The hand of a wafer robot slides between wafers in a cassette and grips one at each end by suction. Datum: the wrist's axis and the hand's underside.
- Wafers: Ø200 × 0.725, 55 g, pitch 6.35. Centres 198 to either side of the axis.
- Wrist: four M4 on Ø50.8 at 45°, two Ø3 dowels 12.5 either side of the axis, across the hand. Hoses rise through a Ø15 hole.
- A stiffening plate, 184 long, lies on top. Its lips hang 44.3 apart, and its M3 screws come down at ±72 along, ±14 across.
- Suction at −80 kPa arrives from that plate at ±22 on the centre line, separately for each end. Closing strips of 0.5 mm sheet can be bonded on.
- The robot turns fast only with its arm folded, which pulls the wafer sideways at 8 m/s².
- Charge must drain off the wafer.
- 150 a year.

Two wafers leave 5.6 mm between them. A 3 mm blade with 1 mm pads uses 4 and leaves 1.6 to steer in. It is milled from 5 mm 6061-T6 sheet, pads included.

The neck is 44 mm wide, to fit between the plate's lips. Each end forks into two 12 mm fingers, 124 mm over all, and blends into them with 40 mm radii. Three pads stand 56 mm or so round the wafer's centre. Their Ø8 recesses hold 3 × 50.3 mm² × 0.08 MPa = 12.1 N. The pads are coated with PTFE, whose friction can be as low as 0.05: that resists 0.60 N, against the wafer's 0.44 in a fast turn. Ø6 recesses would hold 6.8 N and resist only 0.34 N, so the wafer could slip. The pads are Ø11, which the 12 mm fingers still carry.

Suction runs from each port in a channel 3 mm wide, milled underneath. A 7 mm recess, 0.5 deep, takes the closing strip flush.

A carbon-filled PTFE coat drains charge. The price of thinness is load: I estimate 0.5 mm of droop at 0.4 kg, so this hand is for bare wafers only.

The model, in build123d:

```python
"""Blade."""

import math
from functools import cache
from build123d import *

TOOL_PCD, TOOL_SQUARE, HOSE_HOLE = 50.8, 25, 15
BLADE_L, BLADE_T, NECK_W, FORK_X, FORK_R, FINGER_W, FORK_BLEND = 424, 3, 44, 198, 56, 12, 40
PORT_X, PAD_X, PAD_D, PAD_H = 22, 206, 11, 1
CHANNEL_W, CHANNEL_DEEP, LID_W, LID_T = 3, 1.5, 7, 0.5
TIE_X, TIE_Y = 72, 14  # the centre plate's ends are screwed to the blade, and carry its bending
TIGHT = 0.02
CLEAR = {2: 2.4, 3: 3.4, 4: 4.5, 5: 5.5, 6: 6.6}
UP = (Align.CENTER, Align.CENTER, Align.MIN)


def polar(r, turn):
    return r * math.cos(math.radians(turn)), r * math.sin(math.radians(turn))


def bolt_circle(d, count, start=0):
    return [polar(d / 2, start + 360 * k / count) for k in range(count)]


def on_top(points, z):
    return [Pos(x, y, z) for x, y in points]


def half_section(corners, datum=0):
    """Half of a turned piece, from corners (diameter, height) or (diameter, height, chamfer)."""
    plain = [Vector(c[0] / 2, 0, c[1] - datum) for c in corners]
    points = []
    for k, (corner, here) in enumerate(zip(corners, plain)):
        beside = (plain[k - 1], plain[(k + 1) % len(plain)])
        points += [here + (other - here).normalized() * corner[2] for other in beside] if len(corner) > 2 else [here]
    return Face(Wire.make_polygon(points))


@cache
def hole_shape(*corners):
    return Solid.revolve(half_section([(0, corners[0][1]), *corners, *([(0, corners[-1][1])] if corners[-1][0] else [])]), 360, Axis.Z)


def sink(*corners):
    add(hole_shape(*corners), mode=Mode.SUBTRACT)


def through(d, depth):
    sink((d, 0), (d, -depth))


def sharp_corners(sketch):
    """The corners of a sketch at which its outline is not tangent."""
    found = []
    for corner in sketch.vertices():
        at = Vector(corner)
        ways = [edge.tangent_at(end) for edge in sketch.edges() for end in (0, 1) if (edge.position_at(end) - at).length < 1e-4]
        if len(ways) == 2 and abs(ways[0].dot(ways[1])) < 0.999:
            found.append(corner)
    return found


TOOL_SCREWS, TOOL_DOWELS = bolt_circle(TOOL_PCD, 4, 45), [(0, -TOOL_SQUARE / 2), (0, TOOL_SQUARE / 2)]


def fork_sketch(width, stem, start, end, blend):
    """A stem from x = start that forks into two fingers, whose round tips are centred at x = end."""
    with BuildSketch() as sketch:
        with Locations((FORK_X, 0)):
            Circle(FORK_R + width / 2)
            Rectangle(BLADE_L, BLADE_L, align=(Align.MAX, Align.CENTER), mode=Mode.INTERSECT)
        with Locations(((start + FORK_X) / 2, 0)):
            SlotCenterToCenter(FORK_X - start, stem)
        with Locations((FORK_X, 0)):
            Circle(FORK_R - width / 2, mode=Mode.SUBTRACT)
        with Locations([(FORK_X, s * FORK_R) for s in (-1, 1)]):
            Rectangle(end - FORK_X, width, align=(Align.MIN, Align.CENTER))
        with Locations([(end, s * FORK_R) for s in (-1, 1)]):
            Circle(width / 2)
        fillet(sharp_corners(sketch), blend)
    return sketch.sketch


PADS = [(s * x, y) for s in (-1, 1) for x, y in ((PAD_X, -FORK_R), (PAD_X, FORK_R), (FORK_X - FORK_R, 0))]
PORTS = [(-PORT_X, 0), (PORT_X, 0)]
TIES = [(sx * TIE_X, sy * TIE_Y) for sx in (-1, 1) for sy in (-1, 1)]


def blade_holes(t, middle, dowel):
    with Locations(on_top([(0, 0)], t)):
        through(middle, t)
    with Locations(on_top(TOOL_SCREWS, t)):
        through(CLEAR[4], t)
    with Locations(on_top(TOOL_DOWELS, t)):
        through(dowel, t)


with BuildPart() as part:
    for end in (Rot(0, 0, 0), Rot(0, 0, 180)):
        extrude(end * fork_sketch(FINGER_W, NECK_W, 0, (BLADE_L - FINGER_W) / 2, FORK_BLEND), BLADE_T)
    with Locations(on_top(PADS, BLADE_T)):
        Cylinder(PAD_D / 2, PAD_H, align=UP)
    with Locations(on_top(PADS, BLADE_T + PAD_H)):
        sink((8, 0), (8, -0.5), (1.5, -0.5), (1.5, -BLADE_T - PAD_H))
    for end in (Rot(0, 0, 0), Rot(0, 0, 180)):
        extrude(end * fork_sketch(LID_W, LID_W, PORT_X, PAD_X, 4), LID_T, mode=Mode.SUBTRACT)
        extrude(end * fork_sketch(CHANNEL_W, CHANNEL_W, PORT_X, PAD_X, 1), CHANNEL_DEEP, mode=Mode.SUBTRACT)
    with Locations(on_top(PORTS, BLADE_T)):
        through(2.2, BLADE_T)
    with Locations(on_top(TIES, BLADE_T)):
        through(3, BLADE_T)
    blade_holes(BLADE_T, HOSE_HOLE, 3 + TIGHT)

result = part.part
```
